A latch pawl needs a fixed pivot on a steel base plate. The plate is 4.76 mm thick with an 8.4 mm hole, and it is the datum for heights. The pawl is 3.42 mm thick, has a 12.3 mm hole, and runs from 12.54 to 15.96 mm above the plate, on a loose spacer tube with a 12.5 mm bore. It must always swing freely, however hard the fitter tightens the joint, and it mustn't lift off.

The pawl pushes sideways with up to 115 N. Behind the plate there is room for an M8 lock nut, 9.2 mm high. In front, turning parts pass 28 mm above the plate. The fitter works with ordinary spanners. Quantity is 20,000 a year.

Free swing under any tightening torque calls for a shouldered pin: the nut pulls the 12 mm shank hard onto the plate, and the pawl is never in the clamped stack. The shank is 16.76 mm long, which leaves the pawl 0.8 mm of end play.

Strength is no issue. With 115 N acting 14.3 mm above the plate, even the thread's 6.5 mm core would see only 115 x 14.3 / 26.6 = 62 MPa, so soft cold-heading steel C10C will do. At this volume heading wastes less metal than turning from 16 mm hexagon.

The head is a 16 mm hexagon, 4.5 mm high. It is wider than the pawl's hole, so it keeps the pawl on, and it takes a spanner while the nut is tightened. It ends 21.3 mm above the plate, under the turning parts. The M8 end is 16 mm long: plate, nut and 2 mm to spare. The pin is zinc plated.

The model, in CadQuery:

```python
"""Pawl pin."""

import math

import cadquery as cq

BASE_Z = -64
FACE_Z = 15
FRONT_T, REAR_T = 1.21, 1.52
COVER_T = 0.91
COVER_Z = FACE_Z - FRONT_T
STUD_LENGTH = 39.4
FLOOR_Z = COVER_Z - COVER_T - STUD_LENGTH
POST_H = 20
CARRIER_Z = FLOOR_Z - REAR_T
LATCH_T, RATCHET_Z = 3.42, CARRIER_Z - POST_H
PAWL_PIN_D = 12
PAWL_PIN_AF = 16
PAWL_PIN_HEAD = 4.5
PAWL_PIN_THREAD = 16
PAWL_PLAY = 0.8
PAWL_SPACER_H = RATCHET_Z - LATCH_T - BASE_Z
PAWL_PIN_H = PAWL_SPACER_H + LATCH_T + PAWL_PLAY


def hexagon(af, z0, z1):
    return (
        cq.Workplane("XY", origin=(0, 0, z0))
        .polygon(6, af / math.cos(math.pi / 6))
        .extrude(z1 - z0)
    )


pin = (
    hexagon(PAWL_PIN_AF, PAWL_PIN_H, PAWL_PIN_H + PAWL_PIN_HEAD)
    .union(cq.Workplane("XY").circle(PAWL_PIN_D / 2).extrude(PAWL_PIN_H))
    .union(cq.Workplane("XY").circle(8 / 2).extrude(-PAWL_PIN_THREAD))
)

result = pin
```
